Five joints of a desk robot arm are driven through this coupling between a hobby servo and a flat metal part. Heights are in mm above the servo's boss.

- Servo shaft: 25-tooth spline, 5.9 over the teeth and 5.4 at the roots, ending at 3.5, with an M3 thread in its end. The boss must not be rubbed.
- Driven part: 2 or 3 thick, its near face at 6.0. It has a central hole of 7.99 to 8 and M2 clearance holes on a 12.5 square, and it must run true to the shaft.
- The M3 screw's head is 5.6 across and 2.4 high. It must stay below the outer face of a 2 mm driven part.
- In one joint a fixed plate with a 15 mm hole lies 3.5 below the driven face. There the driven part has only two of the square's holes, on a diagonal, and the stall torque is 0.92 N m.
- Highest torque: 2.35 N m, at stall.
- 2,000 a year.

Stock horns have other hole patterns, so this one is turned from 6061-T6 and its spline broached.

The spline grips over 2.6 mm of length. At stall 2.35 N m at a mean radius of 2.83 mm is 832 N, or 33 N on each of 25 teeth. A tooth flank is 0.25 × 2.6 mm, so the pressure is about 51 MPa, well within the alloy. A 6.2 mm groove behind the spline takes the broach's chips.

The flange is 22 mm across and 3 mm thick, which leaves 0.5 mm over the fixed plate. The 9 mm hub reaches into that plate's hole and stops 0.4 mm above the boss.

A 7.94 mm spigot, 1.2 mm high, centres the driven part, so the screws only carry torque: 2.35 / (4 × 0.00884) = 66 N on each M2. In the joint with two screws it is 0.92 / (2 × 0.00884) = 52 N on each. Inside the spigot, a 6 mm recess sinks the M3 head to 0.9 mm above the driven face, below the part's outer side.

CAD program (FreeCAD, mm):

```python
"""Horn, drawn where it sits on the servo: the boss lies at z = 12."""

import math

import FreeCAD as App
import Part
from FreeCAD import Vector

M3_CLOSE = 3.2
SERVO_BOSS = 12
SPLINE_D, SPLINE_ROOT, SPLINE_TEETH, SPLINE_TOP = 5.9, 5.4, 25, 15.5  # 25T servo spline
HORN_D, HORN_T, HORN_TOP, HORN_SEAT = 22, 3, 18, 16.5
HUB_D, HUB_Z, HORN_RECESS, CHIP_GROOVE_D, CHIP_GROOVE_W = 9, 12.4, 6, 6.2, 0.5
PILOT_D, PILOT_H, LEAD_IN = 7.94, 1.2, 0.3  # the horn's spigot, in the reamed hole of what it drives
GRID = 12.5
SQUARE = [(i * GRID / 2, j * GRID / 2) for i in (-1, 1) for j in (-1, 1)]


def polar(radius, angle):
    return radius * math.cos(math.radians(angle)), radius * math.sin(math.radians(angle))


SPLINE = [polar((SPLINE_ROOT if k % 2 else SPLINE_D) / 2, k * 180 / SPLINE_TEETH) for k in range(2 * SPLINE_TEETH)]


def spline():
    points = [Vector(x, y, SERVO_BOSS) for x, y in SPLINE]
    return Part.Face(Part.makePolygon(points + points[:1]))


under, rim, spigot = HORN_TOP - HORN_T, HORN_D / 2, PILOT_D / 2
crown = HORN_TOP + PILOT_H
profile = [
    (M3_CLOSE / 2, HUB_Z),
    (HUB_D / 2 - LEAD_IN, HUB_Z),
    (HUB_D / 2, HUB_Z + LEAD_IN),
    (HUB_D / 2, under),
    (rim, under),
    (rim, HORN_TOP),
    (spigot, HORN_TOP),
    (spigot, crown - LEAD_IN),
    (spigot - LEAD_IN, crown),
    (HORN_RECESS / 2, crown),
    (HORN_RECESS / 2, HORN_SEAT),
    (M3_CLOSE / 2, HORN_SEAT),
    # room for the broach's chips
    (M3_CLOSE / 2, SPLINE_TOP),
    (CHIP_GROOVE_D / 2, SPLINE_TOP),
    (CHIP_GROOVE_D / 2, SPLINE_TOP - CHIP_GROOVE_W),
    (M3_CLOSE / 2, SPLINE_TOP - CHIP_GROOVE_W),
]
points = [Vector(x, 0, z) for x, z in profile]
horn = Part.Face(Part.makePolygon(points + points[:1])).revolve(Vector(0, 0, 0), Vector(0, 0, 1), 360)
horn = horn.cut(spline().extrude(Vector(0, 0, SPLINE_TOP - SERVO_BOSS)))
for x, y in SQUARE:
    horn = horn.cut(Part.makeCylinder(1, 2 * HORN_TOP, Vector(x, y, 0)))

result = horn
Part.show(result)
```
